- Stands between a drone's two centre plates above a landing leg, and ties the front arm clamp to the rear one.
- Datum: frame centre, x outward, y along the frame, z = 0 midway between the plates.
- Plates: inner faces at z = ±18. For |y| under 49 they end at x = 117. A cable guard stands at x = 84.
- On the right side a stop switch, 16 mm across, rises through the bottom plate at (96, 42) to z = +2.
- Four M4 leg screws run from the top plate down to the leg at (95, ±20.5) and (111, ±20.5).
- Each clamp has a 3 mm high slot at z = 0, with a 5 mm hollow dowel at (123.7, ±55.5).
- Worst landing, 191 N on one skid tip: 55 N m fore and aft, 25 N m sideways.
- Make 300 a year.

The leg screws would pull the thin plates together if nothing stood between them. So the bridge is a full-height block, 36 mm, and the screws pass through it.

The landing moments load the worst screw with 55 / 0.041 / 2 + 25 / 0.016 / 2, about 1,450 N. Material therefore goes where the screws are: each end of the block is 9 mm thick. Between them a 20 x 31 mm window leaves 2 mm side walls, which only join the ends.

Two ears, 3 mm thick at mid-height, enter the clamps' slots. Their 5.3 mm holes have 0.3 mm of play on the dowels, so nothing jams. The bottom plate, to which the clamps are screwed first, sets the distance between them; the clamps then grip the ears.

It is milled from 6061-T6, half the height from each side. That puts the ears at the middle without a weld or a second piece, and the window's 4.5 mm corners admit a cutter stiff enough for 18 mm of depth.

The part in FreeCAD (millimetres):

```python
"""Leg bridge. Stands between the plates over a leg, and joins the front and rear clamps"""

import FreeCAD as App
import Part
from FreeCAD import Vector
from math import sqrt

CLEAR = {2: 2.4, 2.5: 2.9, 3: 3.4, 4: 4.5}
ARM_SHIFT = 18
ARM_PIN = 107.5
STACK = 36
CLAMP_SCREWS = [(185, 21), (ARM_PIN, 21), (114, 61)]
TIE_T, TIE_W = 3, 10
DOWEL_PASS = 5.3


def on_plate(along, across):
    """Where a point of the rear right arm lies on the centre plates."""
    return (along - across) / sqrt(2), ARM_SHIFT + (along + across) / sqrt(2)


def four(x, y):
    return [(x, y), (-x, y), (-x, -y), (x, -y)]


def both_sides(points):
    return [(x, s * y) for x, y in points for s in (1, -1)]


EAR_HOLE = on_plate(CLAMP_SCREWS[2][0], -CLAMP_SCREWS[2][1])
LEG_SCREWS = both_sides([(95, 20.5), (111, 20.5)])
BRIDGE_X, BRIDGE_HALF, BRIDGE_WINDOW = (91, 115), 24.5, (20, 31)


def outline(corners):
    """A face through square corners (x, y, radius), each rounded to its radius."""
    points = [Vector(x, y, 0) for x, y, radius in corners]
    arcs = []
    for i, (x, y, radius) in enumerate(corners):
        p = points[i]
        to_last = (points[i - 1] - p).normalize() * radius
        to_next = (points(i + 1) - p if callable(points) else points[(i + 1) % len(points)] - p).normalize() * radius
        middle = p + (to_last + to_next) * (1 - 1 / sqrt(2))
        arcs.append(Part.Arc(p + to_last, middle, p + to_next).toShape())
    edges = []
    for i, arc in enumerate(arcs):
        start = arcs[i - 1].Vertexes[-1].Point
        edges += [Part.makeLine(start, arc.Vertexes[0].Point), arc]
    return Part.Face(Part.Wire(edges))


def about_x(half):
    return half + [(x, -y, r) for x, y, r in reversed(half)]


def layer(face, low, high):
    """Extrudes a face from one height to another."""
    return face.translated(Vector(0, 0, low)).extrude(Vector(0, 0, high - low))


def shifted(points, by):
    return [(x + by[0], y + by[1]) for x, y in points]


def rounded_box(length, width, radius, at=(0, 0)):
    return outline([(x, y, radius) for x, y in shifted(four(length / 2, width / 2), at)])


def bridge_block():
    return rounded_box(BRIDGE_X[1] - BRIDGE_X[0], 2 * BRIDGE_HALF, 4, (sum(BRIDGE_X) / 2, 0))


def bridge_window():
    return rounded_box(*BRIDGE_WINDOW, 4.5, (sum(BRIDGE_X) / 2, 0))


def bridge_ears():
    (x, y), w = EAR_HOLE, TIE_W / 2
    return outline(about_x([(BRIDGE_X[1], y - w, 4.5), (x + 4.5, y - w, 4), (x + 4.5, y + w, 4), (BRIDGE_X[1] - 9, y + w, 8),
                            (BRIDGE_X[1] - 9, BRIDGE_HALF, 4.5), (BRIDGE_X[0], BRIDGE_HALF, 4)]))


def hole(x, y, radius):
    return Part.makeCylinder(radius, STACK + 2, Vector(x, y, -STACK / 2 - 1))


bridge = layer(bridge_block(), -STACK / 2, STACK / 2)
bridge = bridge.fuse(layer(bridge_ears(), -TIE_T / 2, TIE_T / 2)).removeSplitter()
bridge = bridge.cut(layer(bridge_window(), -STACK / 2, STACK / 2))
for x, y in LEG_SCREWS:
    bridge = bridge.cut(hole(x, y, CLEAR[4] / 2))
for x, y in both_sides([EAR_HOLE]):
    bridge = bridge.cut(hole(x, y, DOWEL_PASS / 2))

result = bridge.removeSplitter()
Part.show(result)
```
